Piston rod of a pneumatic swing clamp, 200 a year. Datum: the piston's seat z 0, clamped position; mm.
- Motion: 9 straight up, then 10.5 more with a quarter turn, anticlockwise from above; 1 in reserve downward.
- Guide balls: four, 4 in diameter, 90° apart, centres 6.58 off the axis at z -8. A keeper ring, bore 17.2, lies behind them.
- Guides: a 12 hole below, mouth at z -3.5, floor at z -31.5; a bronze bush, bore 10, z 34.5 to 60.5.
- Piston: bore 10, 13.9 long, held by a clip DIN 6799 8 with its top at z 15. O-rings 10 x 1.5 pass over the rod from above.
- Arm: underside at z 81.5, with a slot 8 wide and 4 deep and an M5 screw. Slot sides lie in line with the balls.
- Load: 141 N up, 35.5 off the axis.
- Air trapped under the foot must escape into the cylinder. Coolant at the top.

The foot, 11.92 mm across, carries four cam grooves: straight for clamping, then a quarter turn. They are cut to a 4.4 mm round profile for 4 mm balls and run out at the foot's end.

The stem is 9.92 mm. The arm puts 141 × 35.5 = 5.0 N m into it. The weakest section is at the flats, where the M5 thread hollows it: about 74 mm³, so 68 MPa. The flats stand 45° from the middle of each helix, in line with the upper ends of the grooves.

O-rings must climb the rod's end and the clip's groove. Both get 15° lead-ins with rounded edges. The groove's upper flank stays square, since the clip pushes there. The rings also pass the flats, whose edges and square lower ends would cut them. A sleeve over the stem would have only (10 - 9.92) / 2 = 0.04 mm for its wall in the bores of piston and bush. So a fitting cap, held by a screw in the M5 thread, must fill both flats meanwhile, flush with the stem and its lead-in.

A 3 mm bore and a 2 mm side hole let the foot breathe. 16MnCr5 gives hard grooves on a tough core: turned, milled, case-hardened, ground, and hard-chromed on the stem.

The part in CadQuery (millimetres):

```python
"""Clamp rod."""

from math import radians, tan
import cadquery as cq

PITCH = {2.5: 0.45, 3: 0.5, 4: 0.7, 5: 0.8, 8: 1.25, 10: 1.5}  # ISO 261
TAP_DRILL = {2.5: 2.05, 3: 2.5, 4: 3.3, 5: 4.2, 8: 6.8, 10: 8.5}
RUN, SLIDE = 0.05, 0.08  # taken off the width across the flats, and off a sliding face, whose fit a coat or a pressed bush closes by up to 0.04
LEAD = 0.5
LOWER_T, POST_GAP, UPPER_T, RIB_H = 15, 82, 15, 12  # heights
Z_UNDER = LOWER_T + POST_GAP
Z_DECK = Z_UNDER + UPPER_T
Z_SEAT = Z_DECK + RIB_H
HEAD_T = 13
ROD_D = 10
RESERVE = 1
SEAL_LEAD_ANGLE, SEAL_BLEND_R, SEAL_EDGE_R = 15, 2, 0.3  # lead-ins of a rod for these O-rings, with both edges rounded (ISO 3601-2)
END_LEAD_L, GROOVE_LEAD_L = 2, 1.2  # their lengths at the rod's end, and where the inner seal climbs out of the clip's groove
CLIP_D, CLIP_T, CLIP_GROOVE_W, CLIP_TOP = 8, 1, 1.1, 15  # DIN 6799 8; its top above the rod's shoulder
CLIP_GROOVE_Z = CLIP_TOP - (CLIP_T + CLIP_GROOVE_W) / 2
BUSH_FLANGE_T = 2
PORT_D = 2
STRAIGHT, SWING_RISE, SWING = 9, 10.5, 90
LIFT = STRAIGHT + SWING_RISE
CLAMP_ROOF = -5
CLAMP_SHOULDER = CLAMP_ROOF - BUSH_FLANGE_T - LIFT - CLIP_TOP
FOOT_D, FOOT_L, VENT_D, VENT_DROP = 12, 30.5, 3, 2.5  # cam foot of the rod and its breather
BALL_D = 4
BALL_DROP = 8
TRACK_R, TRACK_D = 6.75, 4.4  # a ball that lies against the keeper bears on a flank at 40 degrees; the rim is at 60
FLATS_AF, FLATS_L, ROD_THREAD = 8, 4, 9
Z_ARM = Z_SEAT + HEAD_T
CLAMP_ROD_L = Z_ARM + FLATS_L - (Z_UNDER + CLAMP_SHOULDER)
ROD_CLOCK = SWING / 2  # the flats lie in line with ends of the cam grooves
BOTH = (-1, 1)


def pilot_depth(size, depth):
    return depth + 2 * PITCH[size]


def tapped(body, point, size, depth):
    """Blind threads over a deeper pilot hole."""
    top = cq.Workplane("XY", origin=point)
    thread = top.circle(size / 2).extrude(-depth)
    pilot = cq.Workplane("XY", origin=point).circle(TAP_DRILL[size] / 2).extrude(-pilot_depth(size, depth))
    return body.cut(thread).cut(pilot)


def turned(profile):
    """Revolves (radius, z) points, or (radius, z, corner radius), about Z."""
    points = [p[:2] for p in profile]
    sketch = cq.Sketch().polygon([*points, points[0]])
    for x, z, radius in [p for p in profile if len(p) == 3]:
        sketch = sketch.reset().vertices(cq.selectors.NearestToPointSelector((x, z, 0))).fillet(radius)
    return cq.Workplane("XZ").placeSketch(sketch.reset()).revolve(360, (0, 0, 0), (0, 1, 0))


def seal_lead(z, length):
    """The two rounded corners of a lead-in whose small end lies at z."""
    r = (ROD_D - SLIDE) / 2
    return [(r, z - length, SEAL_BLEND_R), (r - length * tan(radians(SEAL_LEAD_ANGLE)), z, SEAL_EDGE_R)]


def stem(length):
    """A piston rod from its shoulder up, with the clip's groove and the lead-ins for the seals."""
    r, z = (ROD_D - SLIDE) / 2, CLIP_GROOVE_Z
    return [(r, 0), *seal_lead(z, GROOVE_LEAD_L), (CLIP_D / 2, z), (CLIP_D / 2, z + CLIP_GROOVE_W), (r, z + CLIP_GROOVE_W), *seal_lead(length, END_LEAD_L)]


def cam_track():
    """Centre line of the groove that faces +X: clamping straight, quarter turn, and the cutter's run-out."""
    knee = -BALL_DROP - STRAIGHT
    helix = cq.Wire.makeHelix(SWING_RISE * 360 / SWING, SWING_RISE, TRACK_R, cq.Vector(0, 0, knee - SWING_RISE))
    helix = helix.rotate(cq.Vector(0, 0, 0), cq.Vector(0, 0, 1), -SWING / 2)
    low, high = helix.startPoint(), helix.endPoint()
    top = high + cq.Vector(0, 0, STRAIGHT + RESERVE)
    bottom = low - cq.Vector(0, 0, FOOT_L - BALL_DROP - LIFT + BALL_D / 2)
    return top, helix, bottom


def cam_groove():
    top, helix, bottom = cam_track()
    low, high = helix.startPoint(), helix.endPoint()
    turn = cq.Workplane(cq.Plane(low, normal=helix.tangentAt(0))).circle(TRACK_D / 2).sweep(helix, isFrenet=True)
    ends = cq.Workplane("XY").pushPoints([low, high, top]).sphere(TRACK_D / 2 + 0.02)
    upper = cq.Workplane("XY", origin=high.toTuple()).circle(TRACK_D / 2).extrude(top.z - high.z)
    lower = cq.Workplane("XY", origin=bottom.toTuple()).circle(TRACK_D / 2).extrude(low.z - bottom.z)
    return turn.union(ends).union(upper).union(lower)


foot, groove = (FOOT_D - SLIDE) / 2, cam_groove()
rod = turned([(0, -FOOT_L), (foot - LEAD, -FOOT_L), (foot, LEAD - FOOT_L), (foot, 0), *stem(CLAMP_ROD_L), (0, CLAMP_ROD_L)])
for k in range(4):
    rod = rod.cut(groove.rotate((0, 0, 0), (0, 0, 1), 90 * k))

vent = cq.Workplane("XY", origin=(0, 0, -FOOT_L)).circle(VENT_D / 2).extrude(FOOT_L - VENT_DROP + PORT_D / 2)
port = cq.Workplane("YZ", origin=(0, 0, -VENT_DROP)).circle(PORT_D / 2).extrude(FOOT_D)
rod = rod.cut(vent).cut(port)
rod = tapped(rod, (0, 0, CLAMP_ROD_L), 5, ROD_THREAD)

flat = (FLATS_AF - RUN) / 2
flats = (
    cq.Workplane("XY", origin=(0, 0, CLAMP_ROD_L - FLATS_L - LEAD))
    .pushPoints([(s * (flat + ROD_D) / 2, 0) for s in BOTH])
    .rect(ROD_D - flat, 2 * ROD_D)
    .extrude(FLATS_L + LEAD)
    .rotate((0, 0, 0), (0, 0, 1), -ROD_CLOCK)
)
result = rod.cut(flats)
```
